- Front end of a servo motor. It carries the whole 18 kg motor from a machine plate, and holds the front bearing and shaft seal.
- Datum: mounting face and shaft axis. Depths run back from it.
- Plate: pilot 95 j6, 3 high; four M8 screws with 16 mm washers on a 115 circle, on the diagonals, put in from behind.
- Housing: joint 55 back, 116 square, register bore 103 × 5 deep. Eight M5 × 60 cap screws enter from the front at (±25.5, ±53) and (±53, ±25.5) and need 12 mm of thread in the housing.
- Bearing: 47 outside, 11 to 25 back; 580 N radial, 200 N axial.
- Retainer behind it: two M5 screws from the front, radius 36.5, at 135° and 315°; a bonded seal 9 × 1 under each head keeps coolant out.
- Seal: 35 × 10, flush with the pilot's end.
- Winding: 81.5 across from 40.7 back, 93.5 across from 46.7 back.
- Inspection plug: push-in, for a 5 mm hole, on top, 25 back.
- Coolant spray; 1,500 a year.
- Width up to 135.

With pockets, a hub and a large cavity, this part is mostly air, so I cast it in A356 in a gravity die. At 1,500 a year that suits better than milling from solid. The sides taper by 2.6° for release, and machined faces carry 1.5 of stock.

The flange is 122 square and 13 thick. Each corner has an open pocket for its M8 screw, spot faced to leave 11.5 under the washer.

The bearing seat and housing spigot are turned in one setting, so rotor and stator share an axis. The seat is 13.8 deep for a 14 bearing; the 0.2 that stands proud lets the retainer clamp it. A ledge with a 41 bore stops the outer ring at the front.

The M5 heads sit 7 deep, so the flange lies flat on the plate. The retainer's heads sink below the pilot's recess. Inside, a 98 bore leaves about 2 round the winding.

CAD program (build123d, mm):

```python
"""Front shield. z is 0 at the mounting face and runs toward the shaft's end, so depths are negative; y is up."""

from functools import cache
from math import cos, radians, sin, tan
from build123d import *

GROOVES = 7
GROOVE_PITCH = 5.8
GROOVE_PLACES = [(k - (GROOVES - 1) / 2) * GROOVE_PITCH for k in range(GROOVES)]
REGISTER_D = 103
SPIGOT_D, SPIGOT_LENGTH, SPIGOT_BORE = REGISTER_D - 0.08, 4, 96  # H8/f7 at the middle of its range
LEAD_IN = 0.5
FRONT_LENGTH = 55
FLANGE, FLANGE_R, FLANGE_THICK = 122, 20, 13
PILOT_D, PILOT_HEIGHT = 95, 3
RECESS_D, RECESS_DEPTH = 86, 1
BOLT_CIRCLE, BOLT_HOLE = 115, 10
FRONT_DRAFT = 2.6
JOINT_CHAMFER = 1.3
POCKET_WALL, POCKET_R = 31.5, 9
POCKET_FLOOR_R, POCKET_FLOOR_AT = 11, 59.5  # the round floor runs level, 9 clear of the bolt's axis
SPOT_FACE_D, SPOT_FACE_Z = 21, -11.5  # seat for an M8 bolt with its ISO 7089 washer
RIM_R, RIM_LENGTH, RAMP_LENGTH = 55, 5, 13
FIN_GAP, FIN_GAP_WIDTH = 3.5, 39  # the fins stop short of the joint, and sealant fills the gap
FRONT_GROOVE_DEPTH, FRONT_GROOVE_RUN_OUT = 4, 7
STOCK = 1.5  # on the machined faces
FRONT_TIES = [(sx * a, sy * b) for a, b in ((25.5, 53), (53, 25.5)) for sx in (1, -1) for sy in (1, -1)]
TIE_HOLE = 5.5
FRONT_TIE_BORE = 10
FRONT_TIE_SEAT = 7
RETAINER_R, RETAINER_ANGLE = 36.5, 135
RETAINER_SEAT_Z = -4.5
FRONT_ROOM_D = 98  # 2.25 clear of the winding
SEAL_D = 35
SEAL_WIDTH = 10  # 0.85 of it lies in the plain bore, as DIN 3760 asks
SEAL_Z = PILOT_HEIGHT - SEAL_WIDTH
PLUG_SPOT, PLUG_SEAT = 8, 56
PLUG_HOLE, PLUG_DEPTH = 5, 13
FRONT_PLUG_Z = -25
FRONT_BEARING, FRONT_BEARING_Z = (20, 28.6, 29.2, 47, 14), -25  # sealed 6204, locates the shaft
RETAINER_D = 60
RETAINER_BORE = 41
RETAINER_NIP = 0.2  # the outer ring stands proud of its hub; 1 N m on each screw clamps it with 2 kN
DOWN = (Align.CENTER, Align.CENTER, Align.MAX)
UP = (Align.CENTER, Align.CENTER, Align.MIN)


def polar(r, angle):
    return r * cos(radians(angle)), r * sin(radians(angle))


def half_section(points, rounded=0):
    """Half of a turned shape from (diameter, z) corners, to revolve about Z."""
    with BuildSketch(Plane.XZ) as section:
        with BuildLine():
            Polyline([(d / 2, z) for d, z in points], close=True)
        make_face()
        if rounded:
            fillet(section.vertices(), rounded)
    return section.sketch


def front_half_width(z):
    return FLANGE / 2 + z * tan(radians(FRONT_DRAFT))


def flange_outline(z, less=0):
    half = front_half_width(z) - less
    with BuildSketch(Plane.XY.offset(z)) as outline:
        RectangleRounded(2 * half, 2 * half, FLANGE_R + half - FLANGE / 2)
    return outline.sketch


@cache
def corner_pocket():
    """The room for one mounting bolt, which a slide forms along the diagonal."""
    reach, outlines = 130, []
    for z in (-FRONT_LENGTH - STOCK, -FLANGE_THICK + 3):
        wall = POCKET_WALL + (z + FRONT_LENGTH) * tan(radians(FRONT_DRAFT))
        with BuildSketch(Plane.XY.offset(z)) as outline:
            with Locations((wall, wall)):
                Rectangle(reach, reach, align=Align.MIN)
            fillet(outline.vertices().sort_by_distance((0, 0, 0))[0], POCKET_R)
        outlines.append(outline.sketch)
    bolt_face = Plane((*polar(BOLT_CIRCLE / 2, 45), -FLANGE_THICK), z_dir=(*polar(-tan(radians(1.2)), 45), 1))
    with BuildPart() as pocket:
        loft(outlines, ruled=True)
        with Locations((*polar(POCKET_FLOOR_AT, 45), -FRONT_LENGTH - STOCK)):
            Cylinder(POCKET_FLOOR_R, FRONT_LENGTH, align=UP)
        split(bisect_by=bolt_face, keep=Keep.BOTTOM)
    return pocket.part


def vee(floor, z, floor_width, flank):
    """Section of a cast groove that opens toward +X."""
    high = 9
    top = floor_width / 2 + high * tan(radians(flank))
    with BuildSketch(Plane.XY.offset(z)) as section:
        Polygon((floor, -floor_width / 2), (floor + high, -top), (floor + high, top), (floor, floor_width / 2), align=None)
    return section.sketch


@cache
def front_groove():
    """Deepest at the housing, and running out behind the flange."""
    stations = ((-FRONT_LENGTH - STOCK - 1, FRONT_GROOVE_DEPTH), (-FLANGE_THICK - FRONT_GROOVE_RUN_OUT, FRONT_GROOVE_DEPTH - 0.8), (-FLANGE_THICK + 0.5, -0.3))
    with BuildPart() as groove:
        loft([vee(front_half_width(z) - depth, z, 1.3, 16) for z, depth in stations], ruled=True)
    return groove.part


def fin_gap():
    """Takes the fins' ends off one face, down to the rim."""
    half, end = FIN_GAP_WIDTH / 2, -FRONT_LENGTH - STOCK - 1
    with BuildPart() as gap:
        with BuildSketch(Plane.YZ.offset(SPIGOT_BORE / 2)):
            Polygon((-half - 1, end), (half + 1, end), (half, FIN_GAP - FRONT_LENGTH), (-half, FIN_GAP - FRONT_LENGTH), align=None)
        extrude(amount=FLANGE_R)
    return gap.part


def rib_section(wall, crest, width):
    """A drafted rib along X that hangs from a wall, eased at its root."""
    side = [(width / 2 + 3.5, wall + 1), (width / 2 + 0.5, wall - 2), (width / 2, crest)]
    with BuildSketch(Plane.YZ) as section:
        Polygon(*side[::-1], *[(-y, z) for y, z in side], align=None)
    return section.sketch


FRONT_WALL_Z = -FLANGE_THICK
FRONT_HUB_FACE = FRONT_BEARING_Z + RETAINER_NIP
FRONT_HUB_Z = FRONT_HUB_FACE - STOCK
SEAL_LIP_BORE, BEARING_RELIEF_Z = 31, SEAL_Z - 1.5
FRONT_BEARING_FACE = FRONT_BEARING_Z + FRONT_BEARING[4]


@cache
def front_casting():
    """The front shield as it leaves the die."""
    joint, spigot_end = -FRONT_LENGTH, -FRONT_LENGTH - SPIGOT_LENGTH - STOCK
    pocket, groove, gap = corner_pocket(), front_groove(), fin_gap()
    with BuildPart() as casting:
        loft([flange_outline(STOCK), flange_outline(joint + JOINT_CHAMFER), flange_outline(joint, JOINT_CHAMFER), flange_outline(joint - STOCK, JOINT_CHAMFER)], ruled=True)
        with PolarLocations(0, 4):
            add(pocket, mode=Mode.SUBTRACT)
            add(gap, mode=Mode.SUBTRACT)
        # rim and ramp behind the pockets, spigot, pilot
        revolve(half_section([(0, joint + RIM_LENGTH + RAMP_LENGTH), (96, joint + RIM_LENGTH + RAMP_LENGTH), (2 * RIM_R, joint + RIM_LENGTH), (2 * RIM_R - 0.5, joint - STOCK),
                              (REGISTER_D + 3, joint - STOCK), (REGISTER_D + 2.6, spigot_end), (0, spigot_end)]), Axis.Z)
        revolve(half_section([(0, 0), (PILOT_D + 3.5, 0), (PILOT_D + 3, PILOT_HEIGHT + STOCK), (0, PILOT_HEIGHT + STOCK)]), Axis.Z)
        with PolarLocations(0, 4), Locations(*[(0, across) for across in GROOVE_PLACES]):
            add(groove, mode=Mode.SUBTRACT)
        # room for the winding's overhang
        revolve(half_section([(0, FRONT_WALL_Z), (81, FRONT_WALL_Z), (86, FRONT_WALL_Z - 2.5), (87.8, -40), (FRONT_ROOM_D - 3.4, -46.5), (FRONT_ROOM_D - 2.6, spigot_end), (0, spigot_end)]), Axis.Z, mode=Mode.SUBTRACT)
        # bearing hub with an arm to each retainer screw
        revolve(half_section([(0, FRONT_WALL_Z + 1), (RETAINER_D + 8, FRONT_WALL_Z + 1), (RETAINER_D + 2, FRONT_WALL_Z - 2), (RETAINER_D + 1, FRONT_HUB_Z), (0, FRONT_HUB_Z)]), Axis.Z)
        extrude(rib_section(FRONT_WALL_Z, FRONT_HUB_Z, 16).rotate(Axis.Z, RETAINER_ANGLE), amount=45, both=True)
        revolve(half_section([(0, BEARING_RELIEF_Z - STOCK), (37, BEARING_RELIEF_Z - STOCK), (43, FRONT_BEARING_FACE - 2), (44, FRONT_HUB_Z), (0, FRONT_HUB_Z)]), Axis.Z, mode=Mode.SUBTRACT)
    return casting.part


PILOT_OUTSIDE = [(PILOT_D - 2 * LEAD_IN, PILOT_HEIGHT), (PILOT_D, PILOT_HEIGHT - LEAD_IN), (PILOT_D, 0), (166, 0)]
PILOT_INSIDE = [(RECESS_D + 2 * RECESS_DEPTH, PILOT_HEIGHT), (RECESS_D, PILOT_HEIGHT - RECESS_DEPTH), (SEAL_D + 0.6, PILOT_HEIGHT - RECESS_DEPTH),
                (SEAL_D, PILOT_HEIGHT - RECESS_DEPTH - LEAD_IN), (SEAL_D, SEAL_Z), (SEAL_LIP_BORE - 1, SEAL_Z)]
FRONT_SPIGOT_Z = -FRONT_LENGTH - SPIGOT_LENGTH
FRONT_SPIGOT = [(SPIGOT_D - 2 * LEAD_IN, FRONT_SPIGOT_Z), (SPIGOT_D, FRONT_SPIGOT_Z + LEAD_IN), (SPIGOT_D, -FRONT_LENGTH), (140, -FRONT_LENGTH)]
FRONT_ROOM = [(FRONT_ROOM_D + 1, FRONT_SPIGOT_Z), (FRONT_ROOM_D, FRONT_SPIGOT_Z + LEAD_IN), (FRONT_ROOM_D, -47), (90.5, -40), (90.5, FRONT_HUB_FACE - 1.5), (87.5, FRONT_HUB_FACE)]
FRONT_SEAT = [(FRONT_BEARING[3] + 2 * LEAD_IN, FRONT_HUB_FACE), (FRONT_BEARING[3], FRONT_HUB_FACE + LEAD_IN), (FRONT_BEARING[3], FRONT_BEARING_FACE),
              (RETAINER_BORE, FRONT_BEARING_FACE), (RETAINER_BORE, BEARING_RELIEF_Z), (SEAL_LIP_BORE, BEARING_RELIEF_Z), (SEAL_LIP_BORE, SEAL_Z + 0.5)]
BOLTS = [polar(BOLT_CIRCLE / 2, a) for a in (45, 135, 225, 315)]
RETAINER_SCREWS = [polar(RETAINER_R, RETAINER_ANGLE + a) for a in (0, 180)]


def turned_off(outside, inside, way):
    """All that the lathe takes from one end (way: +1 or -1 along Z) to leave these two profiles."""
    clear = outside[0][1] + way * 5
    return half_section([*outside[::-1], *inside, (0, inside[-1][1]), (0, clear), (outside[-1][0], clear)])


def plug_hole(z):
    """Spot face and hole for an inspection plug, from above."""
    with BuildPart() as hole:
        with Locations(Location((0, PLUG_SEAT, z), (-90, 0, 0))):
            Cylinder(PLUG_SPOT / 2, 8, align=UP)
            Cylinder(PLUG_HOLE / 2, PLUG_DEPTH, align=DOWN)
    return hole.part


with BuildPart() as shield:
    add(front_casting())
    revolve(turned_off(PILOT_OUTSIDE, PILOT_INSIDE, 1), Axis.Z, mode=Mode.SUBTRACT)
    revolve(turned_off(FRONT_SPIGOT, FRONT_ROOM + FRONT_SEAT, -1), Axis.Z, mode=Mode.SUBTRACT)
    with Locations(*BOLTS):
        Cylinder(BOLT_HOLE / 2, FLANGE_THICK + 2, align=DOWN, mode=Mode.SUBTRACT)
    with BuildSketch(Plane.XY.offset(SPOT_FACE_Z)):
        with PolarLocations(POCKET_FLOOR_AT + FLANGE_R / 2, 4, start_angle=45):
            SlotCenterToCenter(FLANGE_R, SPOT_FACE_D)
    extrude(amount=-3, mode=Mode.SUBTRACT)
    with Locations(*FRONT_TIES):
        CounterBoreHole(TIE_HOLE / 2, FRONT_TIE_BORE / 2, FRONT_TIE_SEAT, FRONT_LENGTH + 1)
    with Locations(*[(*at, PILOT_HEIGHT) for at in RETAINER_SCREWS]):
        CounterBoreHole(TIE_HOLE / 2, FRONT_TIE_BORE / 2, PILOT_HEIGHT - RETAINER_SEAT_Z, PILOT_HEIGHT - FRONT_HUB_Z)
    add(plug_hole(FRONT_PLUG_Z), mode=Mode.SUBTRACT)

result = shield.part
```
